The flat top screen of a pump intake needs support along six radial lines. This part bridges one of them. Heights are from the screen's underside and radii from the pump's axis.

- Inner neighbour: a radial plate, 12 mm thick, in the same plane. Its top edge is level with the screen's underside and ends at 258 mm radius. From there its edge slopes down and outward, at 28.4 degrees from the axis.
- Outer neighbour: a steel rim of 615 mm inner radius, 12 mm thick, with its top level with the screen's underside.
- If weed blocks the screen, the pump's 3.4 m of head presses on it. One line's share is 6.2 kN.
- It must hinder the water below as little as possible.
- It stays in seawater; 24 are needed a year.

A bar on edge gives the most stiffness for the least blocked water. It is 12 mm thick, so that it runs on flush from the plate it meets, and 40 mm deep.

Taken as a beam of 357 mm with the 6.2 kN spread along it, the moment is 277 N m. The section modulus is 12 x 40² / 6 = 3,200 mm³, so the stress is about 86 MPa, well below the 355 MPa of S355.

The inner end is cut to the plate's slope, which gives a weld over the full depth. The outer end is square and stops at 613 mm radius, which leaves a gap of 2 mm to the rim for the weld to fill. A gap of 0.1 mm would be too little for the bar to drop in without grinding: cutting and welding shift the plate and the rim by about 1 mm, and a bar 1 mm too long would ride up the slope and stand 1.9 mm proud. Laser cutting makes the sloped end at no extra cost.

The part in build123d (millimetres):

```python
"""Screen bar. It runs on from the radial plate to the rim, under the screen.

It is drawn flat: x is the radius from the pump's axis, y the height from the screen's underside, and z the thickness.
"""

from build123d import *

THIN_T = 12
FIT_UP = 2  # the gap between the bar's outer end and the rim, which the weld fills
RIM_BORE = 1230
SCREEN_BAR_H = 40
DRUM_H = 450
RING_BORE = 960
RIB_SHELF = 80
RIB_KNEE = 40
COLUMN_D = 356

shelf, rim = COLUMN_D / 2 + RIB_SHELF, RIM_BORE / 2 - FIT_UP
slope = (RING_BORE / 2 - 0.5 - shelf) / (DRUM_H - RIB_KNEE)
with BuildPart() as bar:
    with BuildSketch():
        Polygon((shelf, 0), (shelf + slope * SCREEN_BAR_H, -SCREEN_BAR_H), (rim, -SCREEN_BAR_H), (rim, 0), align=None)
    extrude(amount=THIN_T)

result = bar.part
```
